Between the two taper roller bearings of a lifting arm's elbow, on a 30 mm pin, sits a sleeve that spaces their inner rings and sets the bearings' preload. A nut on the pin clamps the rings and the sleeve together, so that they turn with the pin. The rings are 52 mm apart; near each one, for 3 mm, only a diameter of 35 mm is free of the roller cage. A friction pad 22.5 mm across presses on the sleeve with 3900 N, centred 22 mm above the lower ring, with a dry friction of 0.4, and has to hold the elbow against 24 N m with some reserve for wear. Seals for a 40 mm shaft keep grease off the pad, at 3 to 7 mm and 37 to 41 mm. The housing's bore is 48 mm. The yearly number is 200.

Holding torque grows with the drum's radius, so I use nearly all of the 48 mm bore: a 47 mm drum, 0.5 mm clear all round. It holds 3900 × 0.4 × 0.0235 = 37 N m, half as much again as needed. The drum is 28 mm wide, so the 22.5 mm pad stays fully on it.

On both sides the sleeve steps down to 40 mm for the seals, and then to 35 mm, which keeps it off the cages. The lower 35 mm end is 3 mm long. The upper one starts at 48 mm, because the housing's shoulders may also be 0.3 mm too close together: a sleeve faced to 51.7 mm still has 51.7 - 48 = 3.7 mm there, where a step at 49 mm would leave only 2.7 mm. The 30.1 mm bore slips over the pin, so only the nut's clamp on the two end faces keeps the sleeve from turning: at a friction of 0.15 and a mean radius of 16.4 mm, 37 N m takes 37 / (2 × 0.15 × 0.0164) = 7500 N.

Turning suits these steps, and C45 gives a firm face for the pad and for the bearing rings. The sleeve is turned 53.5 mm long; each is then faced on the bench, to 52 mm nominal, to suit its own measured pair of bearings, which sets the preload without shims. Turned to 52 mm, it would have no stock for that: each bearing may be 0.2 mm over its width and its inner ring 0.12 mm under, and the housing's shoulders 0.3 mm too far apart, so the rings may stand 2 × 0.32 + 0.3 = 0.94 mm further apart, and the nut would overload the bearings on a short sleeve. At 53.5 mm, a sleeve turned 0.3 mm short still has 53.2 - 52.94 = 0.26 mm to face off. The extra 1.5 mm is on the upper 35 mm end, and only that end is faced, so that the drum stays in place under the pad; the edge of its bore is then chamfered again. The surface is left bare and dry, since oil would ruin the friction.

The model, in FreeCAD:

```python
"""Brake sleeve. Faced on the bench to its measured pair of bearings, whose preload it sets; it is also the dry drum of the elbow's friction clutch."""

import math
import FreeCAD as App
import Part
from FreeCAD import Vector

ELBOW_Z0 = 392
ELBOW_Z1 = 492
ELBOW_CLUTCH_Z = 438
ELBOW_BEARING = (30, 55, 17, 13, 1)
ELBOW_SEAL_T = 7
SPACER_D = 40
SLEEVE_D = 47
SLEEVE_DRUM_W = 28
ABUTMENT_D, CAGE_ROOM = 35, 3                       # clear of the 32006's cage
ELBOW_SEATS = (ELBOW_Z0 + ELBOW_SEAL_T, ELBOW_Z1 - ELBOW_SEAL_T)
BOTH = (-1, 1)


def chamfered(profile):
    """The corners of a turned profile given as (r, z) or (r, z, chamfer)."""
    corners = []
    for before, p, after in zip(profile[-1:] + profile[:-1], profile, profile[1:] + profile[:1]):
        if len(p) == 2:
            corners.append(p)
            continue
        for q in (before, after):
            share = p[2] / math.dist(p[:2], q[:2])
            corners.append((p[0] + (q[0] - p[0]) * share, p[1] + (q[1] - p[1]) * share))
    return corners


def turned(profile):
    points = [Vector(r, 0, z) for r, z in chamfered(profile)]
    face = Part.Face(Part.makePolygon(points + points[:1]))
    return face.revolve(Vector(0, 0, 0), Vector(0, 0, 1), 360)


ELBOW_SHOULDERS = (ELBOW_SEATS[0] + ELBOW_BEARING[2], ELBOW_SEATS[1] - ELBOW_BEARING[2])
SLEEVE_L = ELBOW_SHOULDERS[1] - ELBOW_SHOULDERS[0]  # nominal, once faced
FACING_STOCK = 1.5                                  # on the upper end, the only one faced on the bench
UPPER_STEP = SLEEVE_L - CAGE_ROOM - 1               # clear of the cage even on a sleeve faced short
SLEEVE_DRUM = [ELBOW_CLUTCH_Z - ELBOW_SHOULDERS[0] + s * SLEEVE_DRUM_W / 2 for s in BOTH]
BRAKE_SLEEVE = [(ELBOW_BEARING[0] / 2 + 0.05, 0, 0.3), (ABUTMENT_D / 2, 0), (ABUTMENT_D / 2, CAGE_ROOM), (SPACER_D / 2, CAGE_ROOM, 0.8), (SPACER_D / 2, SLEEVE_DRUM[0]),
                *[(SLEEVE_D / 2, z, 0.5) for z in SLEEVE_DRUM], (SPACER_D / 2, SLEEVE_DRUM[1]), (SPACER_D / 2, UPPER_STEP, 0.8),
                (ABUTMENT_D / 2, UPPER_STEP), (ABUTMENT_D / 2, SLEEVE_L + FACING_STOCK), (ELBOW_BEARING[0] / 2 + 0.05, SLEEVE_L + FACING_STOCK, 0.3)]

result = turned(BRAKE_SLEEVE)
Part.show(result)
```
